- Spaces and centres a torch holder in front of a robot's tool flange, with a camera bracket between them.
- Datum: the flange's face. The flange has a recess 31.5 mm across and 6 mm deep, and M6 threads on a 50 mm circle.
- The bracket, 4 mm thick, lies on the flange. Its middle hole is 31.7 mm.
- The holder is 72 mm across, with a pilot of 11.9 mm that reaches 10 mm toward the flange.
- Four M6 x 50 screws clamp the stack. The holder uses up 31 mm of their length, and the flange needs at least 6 mm of thread.
- A 6 mm dowel on the same circle, 45 degrees from the screws, passes through into the holder.
- The arm's 5 kg payload includes this part. No arc, so no insulation is asked. 50 a year.

The screws allow 50 - 31 - 4 - 6 = 9 of thickness at most; I take 8, which leaves 7 of thread in the flange. The disc is 72 across, like the holder.

To centre holder and flange through the loose bracket, the disc has a spigot of 31.4 that passes the bracket and enters the recess by 4, short of its floor. A 12 mm bore takes the holder's pilot. All these diameters share one axis, so the piece is turned and then drilled: four 6.6 holes for the screws and one of 6.1 for the dowel, which clocks the holder.

Phenolic laminate weighs about 50 g here, half as much as aluminium, and unlike a soft thermoplastic it doesn't creep much under clamped screws. It doesn't insulate the torch, since four bare steel screws bridge it, but nothing here asks for that.

The model, in build123d:

```python
"""Insulating disc. z runs from the flange toward the holder, and the flange's face lies at FLANGE_Z = 47.6, not at zero."""

from collections import namedtuple
from dataclasses import dataclass
from build123d import *

LEAD = 0.5  # lead-in chamfer
PITCH = {2: 0.4, 3: 0.5, 4: 0.7, 5: 0.8, 6: 1, 8: 1.25, 10: 1.5}
CLEAR = {2: 2.4, 3: 3.4, 4: 4.5, 5: 5.5, 6: 6.6, 8: 9, 10: 11}
WRIST_1_TO_2 = 99.7
WRIST_2_TO_FLANGE = 99.6
RATIO, EFFICIENCY = 100, 0.65
SEAM = 1
CODE_RING_T = 2
HEAD_T = 4
MOUNT_T = 3
BOARD_POST = 10
BOARD_T = 1.6
FRICTION_T = 1
THRUST_T = 1.5


@dataclass
class Joint:
    """One size of joint. Its z runs from the output seam to the cap, and its branch points along x."""
    name: str
    d: float  # barrel
    wall: float
    length: float  # seam to the cap's top
    rim: float  # seam to the middle of the slanted rim
    cap_edge: float
    branch_d: float
    branch_z: float  # seam to the branch's axis
    branch_x: float  # axis to the next seam
    spigot_d: float
    spigot_h: float
    band_w: float  # of the seam band, whose seat must leave a wall round the gear
    m: int  # thread of the seam's and the gear's screws
    seam_screw: int  # length
    gear_size: int
    gear_d: float  # gear unit: flange
    gear_t: float
    gear_pcd: float
    gear_n: int
    body_d: float
    body_l: float
    seat: float
    out_d: float
    out_pcd: float
    shaft_d: float
    shaft_bore: float
    bearing_d: float  # input bearings
    in_d: float
    in_pcd: float
    stator_d: float
    stator_bore: float
    stack: float
    winding: float
    stator_rim: float
    rotor_bore: float
    rotor_z: float
    rotor_l: float  # its steel ring, on whose end the brake sits
    overhang: float  # of the magnets, at each end of the stack
    star_t: float
    wave: tuple  # the brake's wave washer, which the hub centres: bore, diameter, thickness, working height
    waves: int  # nested in one another
    pin_r: float  # brake pin from the axis
    code_d: float  # encoder rings
    tube_d: float  # cable tube
    tube_bore: float
    guide_bore: float
    tube_bearing_d: float
    post_r: float
    flat_r: float  # cable ways past plate and board
    cap_post: float
    gear_mean: float  # N m: the gear's largest average torque
    gear_peak: float  # its repeated peak
    peak: float  # the drive's current limit
    motor_torque: float  # without end
    motor_amps: float

    def __post_init__(self):
        # Rated torque is for lifting without end. The stretched arm with its 5 kg asks 123 N m of the shoulder, and 12.3 of wrist 1 with the load 100 beyond the flange.
        self.rated = round(min(self.gear_mean, self.motor_torque * RATIO * EFFICIENCY))
        self.amps = round(self.motor_amps * self.rated / (self.motor_torque * RATIO * EFFICIENCY), 1)
        self.branch_end = self.branch_x - SEAM
        self.band_seat = self.branch_d - 3
        self.screw_z = self.spigot_h / 2 - self.band_w - SEAM
        self.body_end = self.seat + self.body_l
        self.in_end = self.body_end + 6
        self.stack_z = self.rotor_z + self.overhang
        self.stack_top = self.stack_z + self.stack
        self.rotor_top = self.rotor_z + self.rotor_l
        self.deck = self.stack_top + 2
        self.wave_z = self.rotor_top + FRICTION_T
        self.star_z = self.wave_z + self.wave[3] + (self.waves - 1) * self.wave[2]
        self.hub_end = self.star_z + self.star_t + FRICTION_T
        self.motor_code_z = self.hub_end + THRUST_T
        self.mount_z = self.motor_code_z + CODE_RING_T + 0.5 + HEAD_T
        self.mount_top = self.mount_z + MOUNT_T
        self.code_z = self.mount_top + HEAD_T + 0.5
        self.tube_end = self.code_z + CODE_RING_T + 1
        self.board_z = self.mount_top + BOARD_POST
        self.board_top = self.board_z + BOARD_T
        self.board_r = self.d / 2 - self.wall - 1
        self.cap_seat = self.board_top + self.cap_post


SMALL = Joint("Small", d=78, wall=3.5, length=110, rim=85.5, cap_edge=8, branch_d=75, branch_z=52, branch_x=WRIST_1_TO_2 - 52, spigot_d=64, spigot_h=9, band_w=8.5, m=3, seam_screw=10,
              gear_size=14, gear_d=74, gear_t=7, gear_pcd=64, gear_n=8, body_d=54, body_l=26, seat=18, out_d=45, out_pcd=34, shaft_d=18, shaft_bore=14, bearing_d=27, in_d=27, in_pcd=20.5,
              stator_d=50, stator_bore=35, stack=8, winding=4, stator_rim=1.6, rotor_bore=26, rotor_z=51.5, rotor_l=12, overhang=1, star_t=1, wave=(26.5, 31.4, 0.35, 2), waves=1,
              pin_r=24.3, code_d=35, tube_d=12, tube_bore=10, guide_bore=6.6, tube_bearing_d=18, post_r=31, flat_r=26, cap_post=10, gear_mean=14, gear_peak=36, peak=28, motor_torque=0.25, motor_amps=3.4)
FLANGE_Z = WRIST_2_TO_FLANGE - SMALL.branch_z
FLANGE_PCD = 50
FLANGE_PILOT = 31.5
DISC_T, BRACKET_T = 8, 4  # without an arc the insulating disc only spaces the holder, and its screws are not sleeved
HOLDER_Z = FLANGE_Z + DISC_T + BRACKET_T
HOLDER_D = 72
DOWN = (Align.CENTER, Align.CENTER, Align.MAX)
Holes = namedtuple("Holes", "places d depth kind head head_depth fine", defaults=("drill", 0, 0, 0))  # fine: the pitch of a fine thread


def drill(*sets):
    """Cuts sets of holes in the part that is being built."""
    for h in sets:
        with Locations(*h.places):
            Cylinder(h.d / 2, h.depth, align=DOWN, mode=Mode.SUBTRACT)
            if h.kind == "tap":
                pitch = h.fine or PITCH[h.d]
                Cylinder((h.d - pitch) / 2, h.depth + 3 * pitch, align=DOWN, mode=Mode.SUBTRACT)
            if h.kind == "sunk":
                with Locations((0, 0, LEAD)):
                    Cone(h.d / 4, h.head / 2 + LEAD, h.head / 2 + LEAD - h.d / 4, align=DOWN, mode=Mode.SUBTRACT)
            if h.head_depth:
                Cylinder(h.head / 2, h.head_depth, align=DOWN, mode=Mode.SUBTRACT)


def bolt_circle(pcd, count, z, start=0, face=Location()):
    return [Rot(0, 0, start + 360 * k / count) * Pos(pcd / 2, 0, z) * face for k in range(count)]


def half_section(profile):
    with BuildSketch(Plane.XZ) as sketch:
        Polygon(*profile, align=None)
    return sketch.sketch


def turned(profile, *holes):
    """A piece turned about z from (radius, z) corners, and then drilled."""
    with BuildPart() as piece:
        revolve(half_section(profile), Axis.Z)
        drill(*holes)
    return piece.part


DISC_Z = FLANGE_Z + BRACKET_T  # the disc's spigot passes through the camera's bracket into the flange
DISC_PROFILE = [(6, FLANGE_Z - 4), (FLANGE_PILOT / 2 - 0.55, FLANGE_Z - 4), (FLANGE_PILOT / 2 - 0.05, FLANGE_Z - 3.5), (FLANGE_PILOT / 2 - 0.05, DISC_Z), (HOLDER_D / 2, DISC_Z), (HOLDER_D / 2, HOLDER_Z), (6, HOLDER_Z)]
DISC_HOLES = [Holes(bolt_circle(FLANGE_PCD, 4, HOLDER_Z, 45), CLEAR[6], DISC_T + 3), Holes(bolt_circle(FLANGE_PCD, 1, HOLDER_Z), 6.1, DISC_T + 3)]

result = turned(DISC_PROFILE, *DISC_HOLES)
```
